A piston for a 32 mm honed aluminium bore, 2,000 a year. Air at up to 8 bar acts on its top and pulls a rod down, 580 N in all. The stroke is 14.5 mm, at 60 a minute, greased for life.

Measure down from the top face, in mm. The rod, 9.96 across, enters from above by 4.8 and needs a 10 × 1.5 O-ring. An M5 screw comes up from below into the rod. Its 11.8 flange clamps a spring cup against the piston; the cup is 26.96 across and its top face lies at 6. A loose ring magnet, 31 outside and 27.2 inside, surrounds the cup just below 9.5.

The piston also carries a lip seal, 24 × 32 × 3.25, lips upward. Below that sits a plastic guide ring, 31.9 outside with a 29 bore, 2.85 high, which the magnet keeps from dropping off. Metal must never touch the bore.

Everything here is round and the load is modest, so the piston is turned from 6061-T6 bar. It is 31.7 mm across, 0.15 mm clear of the bore all round, and the guide ring does the touching.

The height of 9.5 mm is a stack: a 1.3 mm land, a 3.5 mm seal groove, a 1.7 mm land and a 3 mm open step for the guide ring. With the step open at the bottom, the ring slips on without stretching.

From above, a 10 mm bore takes the rod, with an O-ring groove in its wall. From below, a 27 mm recess takes the cup. Between them 1.2 mm of web is clamped against the rod's end.

The recess also comes within 1.2 mm of the seal groove. Air on the outer ring bends this neck: 281 N × 2.1 mm over a 75 mm circumference gives about 33 MPa, which aluminium carries easily.

The part in OpenSCAD (millimetres):

```openscad
// Piston. z = 0 is its bottom face; the top face, from which the brief measures down, is at z = 9.5.

$fn = 96;

EDGE = 0.3;
LEAD = 0.5;  // chamfer round the top outer edge, which enters the bore first
ROD_D = 10;
PLAY = 0.04;
PISTON_D = 31.7;
PISTON_H = 9.5;
PISTON_WEB = 6;
PISTON_GLAND_D = 24;
PISTON_GLAND_W = 3.5;
PISTON_LAND = 1.3;
GUIDE_BORE = 29;
GUIDE_H = 3;
SPIGOT_L = 4.8;  // the rod's end stands so deep in the piston
SPIGOT_LAND = 1.2;  // the land above its seal
STATIC_GLAND = 1.2;  // depth for a 1.5 mm cord
STATIC_GLAND_W = 2.1;  // width for a 1.5 mm cord
CUP_D = 27;
PISTON_HOLE = 5.5;

function reversed(points) = [for (i = [len(points) - 1 : -1 : 0]) points[i]];

// A solid of revolution about Z, from its [radius, z] corners.
module turned(profile) {
    rotate_extrude() polygon(profile);
}

module hollow(outside, inside) {
    turned(concat(outside, reversed(inside)));
}

// Outside and inside, each from the bottom up.
module piston() {
    r = PISTON_D / 2;
    step = (GUIDE_BORE - PLAY) / 2;
    gland = PISTON_GLAND_D / 2;
    high = PISTON_H - PISTON_LAND;
    low = high - PISTON_GLAND_W;
    web = PISTON_H - PISTON_WEB;
    cup = CUP_D / 2;
    screw = PISTON_HOLE / 2;
    spigot = ROD_D / 2;
    seal = ROD_D / 2 + STATIC_GLAND;
    outside = [
        [step - EDGE, 0], [step, EDGE], [step, GUIDE_H], [r, GUIDE_H],
        [r, low], [gland, low], [gland, high], [r, high],
        [r, PISTON_H - LEAD], [r - LEAD, PISTON_H]
    ];
    floor_z = PISTON_H - SPIGOT_L;
    far = PISTON_H - SPIGOT_LAND;
    near = far - STATIC_GLAND_W;
    inside = [
        [cup + EDGE, 0], [cup, EDGE], [cup, web], [screw, web],
        [screw, floor_z], [spigot, floor_z],
        [spigot, near], [seal, near], [seal, far], [spigot, far],
        [spigot, PISTON_H - EDGE], [spigot + EDGE, PISTON_H]
    ];
    hollow(outside, inside);
}

piston();
```
